A ring round the wearer's arm tilts on two stub shafts, each in a 6 × 13 × 5 mm ball bearing that lies flush in a 5 mm plate, and something must keep each bearing from being pushed outward when the arm leans on the ring with 50 N. From the tilt axis, the plate offers M2.5 threads 9.5 mm to each side and a flat outer face. The stub's 6 mm end turns and stands 2.2 mm proud of that face, a yoke arm ends 14 mm from the axis, and a sensor can comes within 14.5 mm. Each exoskeleton has two such bearings, which makes four parts a year.

Only the bearing's outer ring may be touched, so the part is a flat washer with an 11 mm hole. It overlaps the 13 mm ring by 1 mm all round and stays clear of the turning inner ring. The contact area is π/4 × (13² − 11²) = 38 mm², so 50 N presses with little more than 1 MPa.

A thickness of 3 mm hides the stub's 2.2 mm end, so nothing turning stands out to catch a sleeve. The outside is 26 mm: enough to seat the heads of two M2.5 cap screws at 9.5 mm, and 1 mm short of the yoke arm. The outer rim is chamfered.

With 25 N a screw, strength decides nothing. The cover is turned from 6061-T6 bar and gets two 2.9 mm holes.

The model, in CadQuery:

```python
"""Yoke cover."""

import cadquery as cq

LEAD_IN = 0.3
CLEAR = {2: 2.4, 2.5: 2.9, 3: 3.4, 4: 4.5}  # ISO 273
LIP = {4: 7.5, 6: 11, 8: 14}  # hole in the shoulder behind an outer ring
COVER_D, COVER_T, COVER_SCREWS = 26, 3, 19

result = (
    cq.Workplane("XY")
    .circle(COVER_D / 2)
    .extrude(COVER_T)
    .faces(">Z")
    .edges()
    .chamfer(LEAD_IN)
    .cut(cq.Workplane("XY").circle(LIP[6] / 2).extrude(COVER_T))
    .cut(
        cq.Workplane("XY")
        .pushPoints([(0, COVER_SCREWS / 2), (0, -COVER_SCREWS / 2)])
        .circle(CLEAR[2.5] / 2)
        .extrude(COVER_T)
    )
)
```
